This is the floor of a spraying drone's hub, under three arm sockets and two frame rails. Datum: aircraft centre, x aft, mm.
- Nose socket: M4 screws at x −420 and −455, y ±18.
- Side sockets: they start at (−367.8,±155.4) and point outward, 10° forward. M4 screws lie 10 and 45 along, ±18 across.
- Rails: M5 bolts at (−251,±152) and (−290,±152).
- Each arm loads its four screws with 3.3 kN in the floor's plane.
- Circuit board: M3 at (−339,±47) and (−253,±47). Pump bracket: M3 at (−290,5) and (−290,−31).
- A lower shell's M3 screws come from below at (−275,±118), (−372,±132) and (−440,±58); nuts above can't be reached.
- Cable grommets for 5 mm holes: (−374,45), (−281,−84), (−266,−84), (−275,96).
- Cable ties at (−338,±116).
- Surrounding cover, 2.4 wall, outer corners: (−235,±121), (−211,±155), (−211,±165), (−254,±165), (−342,±229), (−411,±209), (−408,±139), (−478,±52).
- Spray mist; 2,000 yearly.

Everything bolts to one flat floor, so a laser-cut sheet does the job without bends. I use 3 mm 6061-T6. The 3.3 kN from an arm is 825 N on each M4 screw, and 825 / (4 x 3) = 69 MPa of bearing, about a quarter of yield.

Except where the rails leave, the outline follows the cover less than 10 mm inside its wall, with corners rounded to 4 mm. That leaves a rim for a seal while the metal still reaches under all three sockets.

The arm screws get close 4.2 mm holes and the rail bolts 5.3 mm, because these joints set the arms' directions. Board and bracket holes are 3.4 mm. The six shell screws have M3 threads in the plate itself, tapped in a jig: six turns in 3 mm, enough for a light shell.

Two pairs of 6 x 3 mm slots take the cable ties. The middle stays closed, as it keeps spray from the electronics above. Anodising follows.

The model, in OpenSCAD:

```openscad
// Lower plate.

$fn = 96;

M3_FREE = 3.4;
M4_CLOSE = 4.2;
M5_CLOSE = 5.3;
M3_TAPPED = 3;
MOTOR_CIRCLE = 980;
SWEEP = 10;
REACH_CENTRE = 466;  // from the fold's split to the motor's axis
REACH_FRONT = 600;
ARMS = [  // reach, bearing of the motor, heading of the arm
    [REACH_CENTRE, 180, 180],         // nose
    [REACH_FRONT, 240, 270 - SWEEP],  // front left
    [REACH_FRONT, 120, 90 + SWEEP],   // front right
];
PLATE_T = 3;
PLATE_R = 4;
PLATE = [[-242, 159], [-264, 159], [-346, 219], [-402, 203], [-398, 134], [-470, 45]];
RAIL_BOLTS = [[-251, 152], [-290, 152]];
FLOOR_HOLES = [
    [-374, 45],   // camera
    [-281, -84],  // pump
    [-266, -84],  // meter
    [-275, 96],   // radars
];
GROMMET_HOLE = 5;
POWER_X = -296;
POWER_HOLES = [86, 94];
SOCKET_L = 70;
SOCKET_SCREWS = [10, 45];  // from the inner end
SOCKET_SCREW_Y = 18;
ROOT_SEAT = 34;
SHELL_BOSSES = [[-275, 118], [-372, 132], [-440, 58]];
PUMP_Y = -13;
PUMP_SCREW_PITCH = 36;
PUMP_BOLT_X = -290;
FEED_TIE = [-338, 116];
TIE_SLOT = [6, 3];
TIE_SLOT_Y = 5.5;

function grid(pitch) = [for (i = [-1, 1], j = [-1, 1]) [i * pitch[0] / 2, j * pitch[1] / 2]];

function both_sides(half) = concat(
    half,
    [for (i = [len(half) - 1 : -1 : 0]) [half[i][0], -half[i][1]]]
);

POWER_POSTS = [for (p = grid(POWER_HOLES)) [POWER_X + p[0], p[1]]];
PUMP_BOLTS = [for (s = [1, -1]) [PUMP_BOLT_X, PUMP_Y + s * PUMP_SCREW_PITCH / 2]];

module outline(points, r) {
    offset(r = -r) offset(delta = r)
        offset(r = r) offset(delta = -r)
            polygon(points);
}

module holes(d, places) {
    for (p = places)
        translate(p) circle(d = d);
}

module oblong(w, h) {
    hull()
        for (s = [1, -1])
            translate([s * (w - h) / 2, 0]) circle(d = h);
}

// The inner end of an arm's socket.
module socket_place(arm) {
    rotate(arm[1])
        translate([MOTOR_CIRCLE, 0])
            rotate(arm[2] - arm[1])
                translate([-arm[0] - ROOT_SEAT - SOCKET_L, 0])
                    children();
}

module hub_screws() {
    for (arm = ARMS)
        socket_place(arm)
            holes(M4_CLOSE, [for (x = SOCKET_SCREWS, s = [1, -1]) [x, s * SOCKET_SCREW_Y]]);
}

// where the side arms' leads are tied down; silicone fills the ties' slots
module feed_ties() {
    for (s = [1, -1])
        translate([FEED_TIE[0], s * FEED_TIE[1]])
            rotate(s * 135)
                for (side = [1, -1])
                    translate([0, side * TIE_SLOT_Y])
                        oblong(TIE_SLOT[0], TIE_SLOT[1]);
}

linear_extrude(height = PLATE_T)
    difference() {
        outline(both_sides(PLATE), PLATE_R);
        hub_screws();
        holes(M5_CLOSE, both_sides(RAIL_BOLTS));
        holes(M3_FREE, concat(POWER_POSTS, PUMP_BOLTS));
        holes(GROMMET_HOLE, FLOOR_HOLES);
        holes(M3_TAPPED, both_sides(SHELL_BOSSES));
        feed_ties();
    }
```
